Design the floor that carries the battery and two small units in a mobile robot. Measure from the middle of its underside, x across and y along.

It rests on two steel rails whose inner edges are at x ±88, with M4 screws at (±100, ±62). Cross members begin at y ±88. The battery is 224 × 76 × 70 mm, weighs 2.1 kg, lies across the middle on foam and must not slide along x. Take 3 g downward and 5 g sideways.

Two hold-down straps need M4 threads at (±75, ±53), and a converter needs two more at (±36, −66). A small circuit board sits on M3 posts at (±22, 68), 8 mm above the datum. There is no access from below once the tray is in, and only 4 mm of free height there. Quantity: 300 a year.

With no access from below, every thread must be captive. So the sheet has 5.4 mm holes for six clinch nuts and 4.2 mm holes for two clinch standoffs, which fit within the 4 mm underneath.

I laser-cut it from 3 mm aluminium 5052, which bends without cracking and is light. The plate is 216 × 172, so it lies 20 mm onto each rail and stays 2 mm off the cross members.

Two tabs, 50 wide and 20 high, are bent up 1 mm beyond the battery's ends. A 5 g jolt is 103 N; at 17 mm above the plate it bends a tab with 103 × 17 / 75 = 23 MPa.

Three 60 × 50 windows save weight. Across them, 3 g on the 176 mm span gives under 10 MPa.

The model, in build123d:

```python
"""Battery tray."""

from build123d import *

CLEAR = {3: 3.4, 4: 4.5, 5: 5.5, 6: 6.6}  # ISO 273 clearance holes
SHEET, MEMBER_T = 2, 3
TRAY_W, TRAY_L, TRAY_R, TRAY_WINDOW, TRAY_TAB_W, TRAY_TAB_H = 108, 86, 5, (60, 50, 8), 50, 20
FRAME_SCREWS = [(100, 165), (100, 62)]
CLINCH_HOLE = {4: 5.4, 5: 6.4}
STANDOFF_D = 4.2
BATTERY = (224, 76, 70)
STRAP_X = 75
STRAP_SCREW_Y = 53
CONVERTER_Y, CONVERTER_HOLES = -66, 72
ADAPTER_Y, ADAPTER_HOLES = 68, 44


def mirrored(points):
    """Each point in all four quadrants."""
    return [(sx * x, sy * y) for x, y in points for sx in (-1, 1) for sy in (-1, 1)]


def bent_section(plane, points, thickness=SHEET):
    """The section of sheet that is bent on a radius of one thickness, along the corners of its middle line."""
    with BuildSketch(plane) as section:
        with BuildLine():
            FilletPolyline(*points, radius=1.5 * thickness)
        trace(line_width=thickness)
    return section.sketch


TRAY_NUTS = [*mirrored([(STRAP_X, STRAP_SCREW_Y)]), *[(s * CONVERTER_HOLES / 2, CONVERTER_Y) for s in (-1, 1)]]
ADAPTER_POSTS = [(s * ADAPTER_HOLES / 2, ADAPTER_Y) for s in (-1, 1)]


def tray_line():
    """Middle line through the two tabs that stop the battery sideways."""
    tab = BATTERY[0] / 2 + 1 + MEMBER_T / 2
    return [(-tab, TRAY_TAB_H), (-tab, MEMBER_T / 2), (tab, MEMBER_T / 2), (tab, TRAY_TAB_H)]


def tray_openings():
    with BuildSketch() as openings:
        with GridLocations(TRAY_WINDOW[0] + 10, 0, 3, 1):
            RectangleRounded(*TRAY_WINDOW)
        for places, diameter in ((TRAY_NUTS, CLINCH_HOLE[4]), (ADAPTER_POSTS, STANDOFF_D), (mirrored(FRAME_SCREWS[1:]), CLEAR[4])):
            with Locations(*places):
                Circle(diameter / 2)
    return openings.sketch


with BuildPart() as tray:
    with BuildSketch():
        RectangleRounded(2 * TRAY_W, 2 * TRAY_L, TRAY_R)
    extrude(amount=MEMBER_T)
    extrude(bent_section(Plane.XZ, tray_line(), MEMBER_T), amount=TRAY_TAB_W / 2, both=True)
    extrude(tray_openings(), amount=MEMBER_T, mode=Mode.SUBTRACT)

result = tray.part
```
